Design the end piece that fixes a robot's forearm tube to the joint that twists it. Measure from the joint's flange face along the forearm.

The flange is 73 mm across and 5 mm thick, with twelve M3 through-threads on a 65 mm circle, a 52 mm spigot 3 mm high, and a 3 mm dowel at radius 29, which stands 2 mm out of the face, 6° from one of the threads, clockwise as seen from the tube. The tube is 58 mm outside; it begins 25 mm from the face and is bored to 53.5 mm for a depth of 19 mm. Screws can only be brought in from the tube's side, after tube and collar have been joined for good.

The joint gives 28 N m of twist at peak, and the stretched arm bends this place with 32 N m. Wiring with plugs runs through the middle. The arm works indoors. Yearly need: 300.

The tube is bonded over an 18 mm lap of 53.4 mm diameter, which leaves 0.05 mm for glue all round. At 28 N m the glue sees 1050 N on 3020 mm², or 0.35 MPa. The 32 N m of bending load it more: up to 0.79 MPa along the tube, and 0.87 MPa together with the twist. Two 4 mm pins go through tube and lap; if the glue lets go, each carries 524 N from the twist, and up to 800 N with the bending.

The M3 screws slide in along the tube into 6 mm pockets. Below their heads 7.5 mm of metal remains, so an M3 x 12 has 4.5 mm in the flange. The rim is 74 mm across and 14 mm thick, and behind it the collar tapers from 62 mm to the tube.

It is turned from thick-walled 6061 tube. The pockets break out through the taper, where a drill would wander, so they are drilled while that part is still solid. The 44 mm bore leaves a 4.7 mm wall at the lap and passes the wiring.

The part in CadQuery (millimetres):

```python
"""Root collar. z = 0 is the joint's flange face, and the forearm runs from it toward -z."""

import math
import cadquery as cq

BRANCH_D = 74
FACE_N, FACE_PCD = 12, 65  # screw ring between modules and links
SPIGOT, DOWEL_R = 52, 29
SPIGOT_L = 3
DOWEL = 3
FORE_D = 58
FORE_SEAT = 53.5
FORE_LAP = 18
FORE_BORE = 44
ROOT_RIM, ROOT_CONE, ROOT_COLLAR, LONG_WEB = 14, 62, 25, 7.5
LAP_PIN = 4
LAP_PLAY = 0.1
CLEAR, SINK = 3.4, 6


def polar(r, angle):
    return (r * math.cos(math.radians(angle)), r * math.sin(math.radians(angle)))


def chamfered(section):
    """The corners (radius, z) of a turned section given as (diameter, z) or (diameter, z, chamfer)."""
    points, corners = [cq.Vector(p[0] / 2, p[1]) for p in section], []
    for k, p in enumerate(points):
        if len(section[k]) > 2:
            corners += [p + (points[n % len(points)] - p).normalized() * section[k][2] for n in (k - 1, k + 1)]
        else:
            corners.append(p)
    return [(p.x, p.y) for p in corners]


ROOT_COLLAR_SECTION = [(FORE_BORE, -ROOT_COLLAR - FORE_LAP, 1), (FORE_SEAT - LAP_PLAY, -ROOT_COLLAR - FORE_LAP, 1),
                       (FORE_SEAT - LAP_PLAY, -ROOT_COLLAR), (FORE_D + 0.6, -ROOT_COLLAR, 0.3), (ROOT_CONE, -ROOT_RIM), (BRANCH_D, -ROOT_RIM, 0.6),
                       (BRANCH_D, 0, 0.3), (SPIGOT, 0, 0.4), (SPIGOT, -SPIGOT_L - 0.5), (FORE_BORE, -SPIGOT_L - 0.5)]

collar = cq.Workplane("XZ").polyline(chamfered(ROOT_COLLAR_SECTION)).close().revolve(360, (0, 0, 0), (0, 1, 0))

# Counterbored screws, their heads on the forearm's side
under = cq.Plane(origin=(0, 0, -ROOT_COLLAR), xDir=(1, 0, 0), normal=(0, 0, -1))
collar = (
    collar.copyWorkplane(cq.Workplane(under))
    .polarArray(FACE_PCD / 2, 0, 360, FACE_N)
    .cboreHole(CLEAR, SINK, ROOT_COLLAR - LONG_WEB, ROOT_COLLAR)
)

# Dowel hole in the flange face
collar = (
    collar.copyWorkplane(cq.Workplane("XY"))
    .pushPoints([polar(DOWEL_R, 360 / FACE_N / 5)])
    .hole(DOWEL + 0.1, 3)
)

# Reamed through tube and collar together, once the link has cured in its fixture; the pins hold if the glue lets go.
pins = (
    cq.Workplane("YZ")
    .center(0, -ROOT_COLLAR - FORE_LAP / 2)
    .circle(LAP_PIN / 2)
    .extrude(FORE_SEAT / 2, both=True)
)

result = collar.cut(pins)
```
